- Carries one rotor, its motor and a landing leg on a folding quadcopter.
- Datum: rotor axis at the pod's underside; x outward, z up; mm.
- Hinge axis at (−69.5, −3), between body faces at z 2.98 and 10.22; a 6.2 socket continues upward, and a 4 mm pin stands on the lower face up to z 5, inside the knuckle, where the under-cover's eye turns on it. It folds 114° toward −y from 28.5° ahead of sideways; a spring nose straight inboard holds it at both ends.
- Motor: 7 x 16, axis at z 5.2, front face at x −9.5; sheds about 1.2 W. Its pinion, 3.5 across, reaches x −5 under the crown gear. Its plug, 3.4 across, must pass up the hinge axis.
- Crown gear: 14.3 across. Bush: 4 across, 3.6 over flats, from z 2.05 to 4.05.
- Cap: 17.2 across, joins at z 8; 1.4 mm screws at (0, ±9.7).
- Under-cover screws: x −33 and −61.5. Two 7 x 1.2 slots in the cover, centred at x −26.5, let the motor's cooling air out.
- Leg: screw (4.8, 1.3), peg (8.9, −0.3).
- Another rotor's hub, top at z 1.3, lies under the last 22 before the hinge.
- 14 N at the pod, down or toward +y.
- 200,000 yearly.

A channel open at the bottom suits this arm: motor and leads drop in from below, and a plain two-part mould can form it in ABS.

The beam is 9.6 mm wide. Near the hinge its underside steps up to z 3.1, 1.8 mm above the other rotor's hub, which leaves a root only 7 mm deep. There the side walls grow from 1 mm to 2.2 and 1.4 mm. With 14 N at the pod, 62 mm away, the root sees about 24 MPa; ABS yields near 40.

A hollow trunnion turns in the socket, and its 3.8 mm bore passes the plug. Two grooves in the knuckle take the spring's nose, one for each end of the swing.

Two saddles grip the motor 0.04 mm tight. Six 2.7 mm vents above it and a 3.2 mm air way through the saddles let rotor wash carry its heat off.

The pod's rim has a 16 mm spigot that centres the cap and its bush.

CAD program (CadQuery, mm):

```python
"""Front right arm."""

import math
import cadquery as cq

WALL = 1.0
RIB = 0.9
DRAFT = 0.7
PLAY = 0.2
TIGHT = 0.04
SLOPE = math.tan(math.radians(DRAFT))
SHUT_OFF = 3.5
COVE = 0.5
SHUT_SLOPE = math.tan(math.radians(SHUT_OFF))
SMALL_PILOT, SMALL_CLEAR, SMALL_HEAD, SMALL_BOSS = 1.1, 1.6, 2.9, 3.1
LARGE_CLEAR = 1.9
ANGLE, LENGTH, FOLD, TONGUE, CREST = -28.5, 69.5, 114, 3.1, 14.6
TOP_STEP, LOW_STEP, LOW_RUN = (-53.6, -58.5), (-42, -48), 2.5
ARM_W, ARM_H, CREST_AT, CROSS_FALL, TONGUE_H, CRANK, ROOT_BLEND = 9.6, 12.4, 52, 0.16, 7, 3, 10
EDGE_R, POD_BLEND = 0.5, 3
VENT_D, VENT_X, VENT_PITCH, VENT_Y = 2.7, -17.3, 5.5, 2.05
AIR_WAY = 3.2
COVER_SCREW_X = -33
ROOT_SCREW = 8
WELL_SEAT = 1.3
PILOT_DEPTH = 3.7
TONGUE_WALLS = (2.2, 1.4)
TONGUE_FROM = -46
KNUCKLE_R = 5.2
KNUCKLE_WALL = 1.4
TRUNNION_D = 6
TRUNNION_H = 1.7
WIRE_WAY = 3.8
HEEL = 1.2
NOTCH, NOTCH_FLOOR, NOTCH_FLANK, NOTCH_LEAD = 0.6, 0.7, 50, 2.7  # each notch lies NOTCH_LEAD degrees beyond its stop, so that the nose rides on one flank
POD_D = 17.2
POD_WALL = 1.1
POD_SEAM = 8
POD_LIP = 0.6
CAP_TOP = 16.2
SPIGOT_R = 8  # centres the cap and its bush without play
LUG_Y = 9.7
LUG_D = 4
LUG_FOOT = 0.8
LUG_SEAT = 1.2
BULGE_X = 5.3
BULGE_R = 6
LEG_SCREW = (4.8, -1.3)
LEG_PEG = (8.9, 0.3)
LEG_PEG_D = 1.4
MOTOR_D = 7
MOTOR_L = 16
MOTOR_X = -9.5
MOTOR_Z = 5.2
MOTOR_SHAFT_L = 4.5
PINION_WAY = 4.5
BUSH_D = 4
BUSH_FLATS = 3.6
BUSH_L = 2
BUSH_Z = 2.05
BUSH_BOSS = 6


def outline(corners, z=0, inset=0):
    """The closed run of edges through anticlockwise corners (x, y, bow), drawn inset inside them."""
    points = [cq.Vector(c[0], c[1], z) for c in corners]
    bows = [c[2] if len(c) > 2 else 0 for c in corners]
    chords = [b - a for a, b in zip(points, points[1:] + points[:1])]
    headings = [math.atan2(-c.x, c.y) for c in chords]
    turns = [2 * math.atan(2 * b / c.Length) for b, c in zip(bows, chords)]

    def ray(angle):
        return cq.Vector(math.cos(angle), math.sin(angle), 0)

    moved = []
    for k, p in enumerate(points):
        before, after = ray(headings[k - 1] + turns[k - 1]), ray(headings[k] - turns[k])
        moved.append(p - (before + after) * (inset / (1 + before.dot(after))))
    edges = []
    for a, b, p, c, heading, bow in zip(moved, moved[1:] + moved[:1], points, chords, headings, bows):
        if bow:
            edges.append(cq.Edge.makeThreePointArc(a, p + c * 0.5 + ray(heading) * (bow - inset), b))
        else:
            edges.append(cq.Edge.makeLine(a, b))
    return edges


def ruled(lower, upper):
    """A solid with straight sides between two sections; flat sides stay planes."""
    faces = [cq.Face.makeFromWires(cq.Wire.assembleEdges(section)) for section in (lower, upper)]
    for a, b in zip(lower, upper):
        if a.geomType() == "LINE":
            corners = [a.startPoint(), a.endPoint(), b.endPoint(), b.startPoint()]
            faces.append(cq.Face.makeFromWires(cq.Wire.makePolygon(corners, close=True)))
        else:
            faces.append(cq.Face.makeRuledSurface(a, b))
    return cq.Workplane(obj=cq.Solid.makeSolid(cq.Shell.makeShell(faces)))


def prism(corners, wide_z, narrow_z, inset=0, slope=SLOPE):
    """A plan carried from wide_z to narrow_z, with draft."""
    return ruled(outline(corners, wide_z, inset), outline(corners, narrow_z, inset + slope * abs(narrow_z - wide_z)))


def oblong(x0, x1, y0, y1):
    (x0, x1), (y0, y1) = sorted((x0, x1)), sorted((y0, y1))
    return [(x0, y0), (x1, y0), (x1, y1), (x0, y1)]


def block(x0, x1, y0, y1, z0, z1):
    return cq.Workplane(origin=(x0, y0, z0)).box(x1 - x0, y1 - y0, z1 - z0, centered=False)


def rib(x0, x1, y0, y1, root_z, free_z):
    """A rib of these sizes at its free edge, thicker at its root."""
    return prism(oblong(x0, x1, y0, y1), root_z, free_z, -SLOPE * abs(free_z - root_z))


def post(at, d, root_z, free_z):
    """A round boss or core pin, d across at its free end."""
    high = abs(free_z - root_z)
    way = cq.Vector(0, 0, math.copysign(1, free_z - root_z))
    return cq.Workplane(obj=cq.Solid.makeCone(d / 2 + SLOPE * high, d / 2, high, cq.Vector(*at, root_z), way))


def bore(at, d, z0, z1):
    return cq.Workplane(origin=(*at, min(z0, z1))).circle(d / 2).extrude(abs(z1 - z0))


def under_step(flanks, run, pod_z, root_z, shift=0):
    """All beneath a slanted step across the arm, which lies at pod_z up to the given places and at root_z a run further in."""
    sections = []
    for y in (-ARM_W * 2.5, ARM_W * 2.5):
        x = shift + (flanks[0] + flanks[1]) / 2 + (flanks[0] - flanks[1]) * y / ARM_W
        points = [(20, y, -20), (20, y, pod_z), (x, y, pod_z), (x - run, y, root_z), (-110, y, root_z), (-110, y, -20)]
        points = [cq.Vector(*p) for p in points]
        sections.append([cq.Edge.makeLine(a, b) for a, b in zip(points, points[1:] + points[:1])])
    return ruled(*sections)


def under_top(inset=0):
    """All beneath the arm's sloping top and its tongue."""
    run, rise = 8, 10
    top = TONGUE + TONGUE_H - inset
    step = under_step(TOP_STEP, run, top + rise, top, run + 0.6 * inset)
    climb = (CREST - ARM_H) / (CREST_AT - POD_D / 2)
    normal = cq.Vector(climb, -CROSS_FALL, 1).normalized()
    plane = cq.Plane(origin=cq.Vector(-POD_D / 2, 0, ARM_H) - normal * inset, normal=normal)
    return step.cut(cq.Workplane(plane).box(400, 400, 200, centered=(True, True, False)))


def beam():
    """The outside of an arm from its pod to its knuckle."""
    x, y = -LENGTH, ARM_W / 2
    plan = [(x + HEEL, -y), (0, -y), (0, y), (x + ROOT_BLEND, y, -0.4), (x + 2.5, CRANK + 4.4), (x + HEEL, CRANK)]
    knuckle = post((x, CRANK), 2 * (KNUCKLE_R - SLOPE * (20 - TONGUE)), 0, 20)
    form = (
        prism(plan, 0, 20)
        .union(knuckle)
        .intersect(under_top())
        .cut(under_step(LOW_STEP, LOW_RUN, 0, TONGUE))
    )
    back = form.faces(cq.selectors.NearestToPointSelector((-26, 0, 13.3)))
    return back.edges("not >X").fillet(EDGE_R)


def pod_blend():
    """The hollow curves from both flanks into the pod."""
    r, y = POD_D / 2 - 0.05, ARM_W / 2 - 0.05
    centre = cq.Vector(-math.sqrt((r + POD_BLEND) ** 2 - (y + POD_BLEND) ** 2), y + POD_BLEND, 0)
    on_pod = centre.normalized() * r
    bow = math.sqrt(POD_BLEND ** 2 - (on_pod - cq.Vector(centre.x, y, 0)).Length ** 2 / 4) - POD_BLEND
    return prism([(centre.x, -y, bow), (on_pod.x, -on_pod.y), (on_pod.x, on_pod.y, bow), (centre.x, y)], 0, POD_SEAM)


def bulge():
    """The swelling that carries the leg."""
    reach = math.acos((POD_D / 2 - BULGE_R) / BULGE_X)
    near_x, near_y = (POD_D / 2 - 0.1) * math.cos(reach), (POD_D / 2 - 0.1) * math.sin(reach)
    far_x, far_y = BULGE_X + BULGE_R * math.cos(reach), BULGE_R * math.sin(reach)
    return prism([(near_x, -near_y), (far_x, -far_y, BULGE_X + BULGE_R - far_x), (far_x, far_y), (near_x, near_y)], 0, POD_SEAM)


def notch(angle):
    """A groove up the knuckle for the detent's nose."""
    high = TONGUE_H / 2 + 1
    floor, half, spread = KNUCKLE_R - SLOPE * TONGUE_H / 2 - NOTCH, NOTCH_FLOOR / 2, 1 / math.tan(math.radians(NOTCH_FLANK))
    groove = prism([(floor, -half), (floor + 1, -half - spread), (floor + 1, half + spread), (floor, half)], high, -high, -SLOPE * high)
    return groove.rotate((0, 0, 0), (0, 0, 1), angle).translate((-LENGTH, CRANK, TONGUE + TONGUE_H / 2))


def coved(edge):
    """Whether an edge of the trough is rounded: not at its mouth, at the slight bends of its flanks or at the foot of its step."""
    at = edge.Center()
    if at.z < 0:
        return False
    if at.z < 8:
        return at.x < -60 or at.x > -12
    return not (-60 < at.x < -50 and abs(at.y) < 1 and at.z < 10)


def channel_rooms():
    """The open underside of an arm and of its knuckle."""
    bottom, top = -1, 20
    root, y, (outer, inner) = HEEL + 0.6 - LENGTH, ARM_W / 2, (ARM_W / 2 + WALL - wall for wall in TONGUE_WALLS)
    plan = [(root, -outer), (TONGUE_FROM, -outer), (TONGUE_FROM + 5, -y), (MOTOR_X + WALL, -y), (MOTOR_X + WALL, y), (TONGUE_FROM + 1.6, y), (TONGUE_FROM, inner), (root, inner)]
    trough = prism(plan, bottom, top, WALL + SLOPE * bottom).intersect(under_top(WALL))
    knuckle = post((-LENGTH, CRANK), 2 * (KNUCKLE_R - KNUCKLE_WALL - SLOPE * (top - TONGUE)), bottom, top).intersect(under_top(WALL))
    return trough.edges().filter(coved).fillet(COVE), knuckle.faces(">Z").edges().fillet(COVE)


# x and underside height of the two screws
COVER_SCREWS = [(COVER_SCREW_X, 0), (ROOT_SCREW - LENGTH, TONGUE)]
SADDLES, SADDLE_LEG = (VENT_X - VENT_PITCH / 2, VENT_X + VENT_PITCH / 2), 1.3
LUGS = [(0, LUG_Y), (0, -LUG_Y)]
WELL_TOP = WELL_SEAT + WALL
PINION_WAY_END = MOTOR_X + MOTOR_SHAFT_L + 0.4


def motor_seat():
    return cq.Workplane("YZ", origin=(MOTOR_X, 0, MOTOR_Z)).circle((MOTOR_D - TIGHT) / 2).extrude(-MOTOR_L)


def pinion_way():
    return prism(oblong(MOTOR_X - 1, PINION_WAY_END, -PINION_WAY / 2, PINION_WAY / 2), -0.1, POD_SEAM, slope=SHUT_SLOPE)


def bush_seat(mouth_z, floor_z):
    """Two flats keep the bush from turning; the seat's floor and the gear shut it in."""
    flat = (BUSH_FLATS - TIGHT) / 2
    seat = bore((0, 0), BUSH_D - TIGHT, mouth_z, floor_z).intersect(block(-BUSH_D, BUSH_D, -flat, flat, 0, CAP_TOP))
    lead_in = cq.Solid.makeCone(BUSH_D / 2 + 0.2, flat - 0.05, 0.4, cq.Vector(0, 0, mouth_z), cq.Vector(0, 0, -1))
    return seat.union(cq.Workplane(obj=lead_in))


def arm_body():
    centre, top = (-LENGTH, CRANK), TONGUE + TONGUE_H
    inside = under_top(WALL / 2).intersect(block(-90, 0, -ARM_W / 2 + WALL / 2, ARM_W / 2 - WALL / 2, -1, 20))
    motor_way = block(MOTOR_X - MOTOR_L, MOTOR_X, (TIGHT - MOTOR_D) / 2, (MOTOR_D - TIGHT) / 2, 0, MOTOR_Z)
    air_way = prism(oblong(MOTOR_X - MOTOR_L, MOTOR_X, -AIR_WAY / 2, AIR_WAY / 2), MOTOR_Z, 20)

    part = (
        beam()
        .cut(post((0, 0), POD_D + PLAY, 25, POD_SEAM))
        .union(post((0, 0), POD_D, 0, POD_SEAM))
        .union(pod_blend())
        .union(bulge())
    )
    for x, y in LUGS:
        part = part.union(post((x, y), LUG_D - 0.1, LUG_FOOT, POD_SEAM))
        part = part.union(rib(-1.2, 1.2, y, math.copysign(POD_D / 2 - 0.5, y), LUG_FOOT, POD_SEAM))
    spigot = bore((0, 0), 2 * SPIGOT_R, POD_SEAM, POD_SEAM + POD_LIP).faces(">Z").edges().chamfer(0.15)
    pod_room = post((0, 0), POD_D - 2 * POD_WALL - 0.15, POD_SEAM + 1, WALL).faces("<Z").edges().fillet(COVE)
    part = part.union(spigot).cut(pod_room)

    # seat of the lower bush
    part = (
        part.union(post((0, 0), BUSH_BOSS, WALL / 2, BUSH_Z + BUSH_L))
        .cut(bush_seat(BUSH_Z + BUSH_L, BUSH_Z))
        .cut(post((0, 0), 2.6, BUSH_Z + 0.5, WALL))
    )

    # channel for the motor and its leads, and the way in for the pinion
    for room in channel_rooms():
        part = part.cut(room)
    part = part.cut(pinion_way()).cut(block(-POD_D / 2, -5, -2, 2, POD_SEAM, POD_SEAM + 1))
    for x in SADDLES:
        saddle = rib(x - RIB / 2, x + RIB / 2, -ARM_W, ARM_W, 16, MOTOR_Z - SADDLE_LEG).intersect(inside)
        part = part.union(saddle.cut(motor_seat()).cut(motor_way).cut(air_way))
    for x, z in COVER_SCREWS:
        part = part.union(post((x, 0), SMALL_BOSS, 18, z + WELL_TOP).intersect(inside))
        if z:  # the root boss is braced both ways
            for plan in ((x, x + 7, -0.5, 0.5), (x - 0.6, x + 0.6, -ARM_W, 0)):
                part = part.union(rib(*plan, 18, z + WELL_TOP).intersect(inside))
        else:  # a cove where the boss meets the ceiling
            part = part.edges(cq.selectors.BoxSelector((x - 1, -1, 11.5), (x + 1, 1, 13.5))).fillet(COVE)
        part = part.cut(bore((x, 0), SMALL_PILOT, z, z + WELL_TOP + PILOT_DEPTH))

    # the motor's back stop runs lengthwise from the screw boss, so that the air passes it
    part = part.union(rib(COVER_SCREW_X, MOTOR_X - MOTOR_L - 0.1, -RIB / 2, RIB / 2, 16, MOTOR_Z + 1.8).intersect(inside))
    vents = (
        cq.Workplane(origin=(VENT_X, 0, ARM_H - 3))
        .rarray(VENT_PITCH, 2 * VENT_Y, 3, 2)
        .circle(VENT_D / 2)
        .extrude(6)
    )
    part = part.cut(vents)
    for at in LUGS:
        part = part.cut(post(at, SMALL_CLEAR, LUG_SEAT - 1, POD_SEAM + 1)).cut(bore(at, SMALL_HEAD, -1, LUG_SEAT))

    # hollow trunnion, and the two notches of the detent
    trunnion = bore(centre, TRUNNION_D, top, top + TRUNNION_H).faces(">Z").edges().chamfer(0.3)
    part = part.union(trunnion).cut(bore(centre, WIRE_WAY, top - 2, top + 3))
    part = (
        part.edges("%CIRCLE")
        .filter(lambda e: abs(e.radius() - WIRE_WAY / 2) < 0.001)
        .edges(">Z")
        .chamfer(0.2)
    )
    opened = 180 + abs(ANGLE)
    part = part.cut(notch(opened + NOTCH_LEAD)).cut(notch(opened - FOLD - NOTCH_LEAD))

    # screw and peg of the leg
    part = part.cut(bore(LEG_SCREW, LARGE_CLEAR, -1, WALL + 1))
    return part.cut(post(LEG_PEG, LEG_PEG_D, -0.1, POD_SEAM - WALL))


result = arm_body().mirror("XZ")
```
